The hull's rear hatch needs a seal between deck and lid. The lid comes off for every battery change, and the robot works in rain from -10 to 50 °C.

Datum is the hatch's centre, x to the rear. The hatch is 272 mm long (x) and 300 mm wide, with 15 mm corners. The lid reaches from x = -177 to 156 and y = ±170, with 10 mm corners. A turret flange cuts into its front edge: keep outside a 146 mm radius about x = -307, y = 0.

M4 screws hold the lid at x = -166, -82, 2 and 86 on y = ±161; at x = -146 on y = ±32 and ±96; and at x = 146 on y = 0, ±64 and ±128. Their threads go right through the deck into the hull. We build 30 robots a year, with one seal each.

Both faces are flat and the screws are at most 84 mm apart along a row, so a flat gasket will do. EPDM stands weather and stays elastic over this temperature range.

It is 1.5 mm thick and meant to be squeezed to 1.2 mm, a fifth, which takes up small unevenness in the sheet.

The outline follows the lid and the window follows the hatch, so the whole land seals: 20 mm at the sides and rear, and at least 25 mm at the front. The 17 screw holes are 4.8 mm, and at least 7.6 mm of rubber remains between them and the hatch. Water beside a screw therefore still has a seal to cross before it reaches the hatch. But it can also run down the screw's thread straight into the hull, and this seal can't stop that. So every screw needs fresh medium thread lock on a clean thread each time the lid goes on, which seals the thread.

At 30 a year the shape is cut by laser, without a punching tool.

The model, in build123d:

```python
"""Lid gasket. The hatch's centre, the brief's datum, lies at x = 462, y = 0; the underside is z = 0."""

from math import dist
from build123d import *

TURRET_X = 155
HATCH = (326, 598, -150, 150, 15)
GASKET_T = 1.5
LID_SCREWS = [(x, y) for x in (296, 380, 464, 548) for y in (-161, 161)] + [(316, y) for y in range(-96, 97, 64)] + [(608, y) for y in range(-128, 129, 64)]
CENTRE = [(0, 0)]
X, Y, Z = Vector(1, 0, 0), Vector(0, 1, 0), Vector(0, 0, 1)
ACROSS = {"x": Plane.YZ, "y": Plane.XZ, "z": Plane.XY}
ALONG = {"x": X, "y": Y, "z": Z}
THROUGH = {"x": Plane.YX, "y": Plane.XY, "z": Plane.XZ}


def rect(u0, u1, v0, v1, r=0):
    return [(u0, v0, r), (u1, v0, r), (u1, v1, r), (u0, v1, r)]


def sketch_of(outline, plane=Plane.XY):
    """A polygon of corners (u, v), or (u, v, radius) where they are rounded."""
    with BuildSketch(plane) as sketch:
        with BuildLine():
            Polyline([corner[:2] for corner in outline], close=True)
        make_face()
        for radius in sorted({corner[2] for corner in outline if corner[2:] and corner[2]}):
            corners = [corner[:2] for corner in outline if corner[2:] == (radius,)]
            fillet([v for v in sketch.vertices() if any(dist((v.X, v.Y), c) < 1e-4 for c in corners)], radius)
    return sketch.sketch


def prism(axis, outline, a, b, mode=Mode.ADD):
    extrude(Pos(ALONG[axis] * min(a, b)) * sketch_of(outline, ACROSS[axis]), abs(b - a), dir=ALONG[axis], mode=mode)


def pocket(axis, outline, a, b):
    prism(axis, outline, a, b, Mode.SUBTRACT)


def revolved(profile, axis="z", centres=CENTRE, mode=Mode.ADD):
    """A profile of (diameter, place along the axis), revolved about each centre."""
    section = sketch_of([(d / 2, *rest) for d, *rest in profile], THROUGH[axis])
    solid = revolve(section, Axis((0, 0, 0), ALONG[axis]), mode=Mode.PRIVATE)
    add([Pos(ACROSS[axis].from_local_coords(centre)) * solid for centre in centres], mode=mode)


def boss(d, axis, centres, a, b, mode=Mode.ADD):
    revolved([(0, a), (d, a), (d, b), (0, b)], axis, centres, mode)


def drill(d, axis, centres, a, b):
    boss(d, axis, centres, a, b, Mode.SUBTRACT)


def lid_blank(t):
    prism("z", rect(285, 618, -170, 170, 10), 0, t)
    drill(292, "z", [(TURRET_X, 0)], 0, t)
    drill(4.8, "z", LID_SCREWS, 0, t)


with BuildPart() as gasket:
    lid_blank(GASKET_T)
    pocket("z", rect(*HATCH), 0, GASKET_T)

result = gasket.part
```
